A satellite receiver with a built-in compass sits on top of a drone, between two upright metal legs. Design the base that carries it and joins it to the legs.

Use the point midway between the legs as datum, at the height of their screw holes. The legs' inner faces are at y = ±52 mm. Each has two 3.4 mm holes at x = ±7 mm, and ends 10 mm above them.

The receiver is a disc, 68 mm across and 65 g, that is glued down on a flat. Its 3 mm lead goes down at x = -22, y = 0, and a 3 mm earth lead at (-19.8, 19.8). A weather cover, 90 mm outside and 86 mm inside at its rim, narrows upward by 2° a side and is glued on over the receiver. Its rim has a moulding scar, under 2.5 mm wide and 1 mm high, at y = +44.

Nothing here may disturb the compass. Shocks reach 2.5 g. 150 a year.

A steel base would disturb the compass, while nylon is light and not magnetic. The screws are drawn in steel, about 50 mm from the receiver's middle, and so miss the compass's need: calibration takes out only a steady field, and a steel screw's field changes when it is swapped or touched by a magnetic driver. Order them in A4 stainless steel, which is barely magnetic, and calibrate the compass with them in place. PA12 printed in powder is tough, and the printer makes disc, lugs and collar in one piece. At 150 a year a mould for this shape would be hard to pay back.

- A 4 mm disc, 90 mm across, carries the receiver and matches the cover's rim. A 26 mm wide bar across it reaches both legs.
- Under each end hangs a lug, 10 mm thick and 14 mm deep. It puts the screws below the disc, at the height of the legs' holes. Each lug has two 4 mm holes for brass M3 inserts, as screws would wear a nylon thread.
- A ring, 85 mm across and 5 mm high, centres the cover and gives the glue an upright face, with 0.5 mm of gap at the rim and, as the cover tapers, 0.33 mm at the ring's top. A ring of 85.4 mm would leave only 0.13 mm there, and a powder print can come out 0.3 mm too wide, which is 0.15 mm a side, so some covers would bind.
- Two 8 mm holes pass the leads, and a pocket 1 mm deep takes the cover's scar.

The part in OpenSCAD (millimetres):

```openscad
// Puck cradle.
// A disc with a lug under each side, between the legs. z = 0 is the disc's underside, 7 mm above the brief's datum.

$fn = 192;

PLASTIC_PLAY = 0.5;  // a side, at the cover's rim; the cover's taper leaves 0.33 at the ring's top
DECK_T = 2;
LEG_Y = 54;
PUCK_D = 90;
PUCK_WALL = 2;
CRADLE_T = 4;
PUCK_LUG = [26, 10, 14];
PUCK_SCREW = [7, -7];
PUCK_LEAD = [-22, 0];
EARTH_R = 28;
EARTH_ANGLE = 135;
PUCK_SPIGOT_H = 5;
PUCK_GATE = [0, (PUCK_D - PUCK_WALL) / 2];  // the scar on the radome's rim
PUCK_GATE_RELIEF = [2.5, 1];  // its pocket in the cradle: diameter, depth
SIDES = [1, -1];
eps = 0.01;

cheek = LEG_Y - DECK_T;
width = PUCK_LUG[0];
thick = PUCK_LUG[1];
drop = PUCK_LUG[2];
spigot = PUCK_D / 2 - PUCK_WALL - PLASTIC_PLAY;

function polar(r, angle) = [r * cos(angle), r * sin(angle)];

module lug() {
    translate([-width / 2, cheek - thick, -drop])
        cube([width, thick, drop + CRADLE_T]);
}

module lug_screws() {
    for (x = SIDES)
        translate([x * PUCK_SCREW[0], cheek + eps, PUCK_SCREW[1]])
            rotate([90, 0, 0])
                cylinder(d = 4, h = thick + 2 * eps);
}

module spigot_ring() {
    translate([0, 0, CRADLE_T - eps])
        linear_extrude(PUCK_SPIGOT_H + eps)
            difference() {
                circle(spigot);
                circle(spigot - PUCK_WALL);
            }
}

module puck_cradle() {
    difference() {
        union() {
            cylinder(d = PUCK_D, h = CRADLE_T);
            translate([-width / 2, -cheek, 0])
                cube([width, 2 * cheek, CRADLE_T]);
            lug();
            mirror([0, 1, 0]) lug();
            spigot_ring();
        }
        lug_screws();
        mirror([0, 1, 0]) lug_screws();
        for (p = [PUCK_LEAD, polar(EARTH_R, EARTH_ANGLE)])
            translate([p[0], p[1], -eps])
                cylinder(d = 8, h = CRADLE_T + 2 * eps);
        translate([PUCK_GATE[0], PUCK_GATE[1], CRADLE_T - PUCK_GATE_RELIEF[1]])
            cylinder(d = PUCK_GATE_RELIEF[0], h = PUCK_GATE_RELIEF[1] + eps);
    }
}

puck_cradle();
```
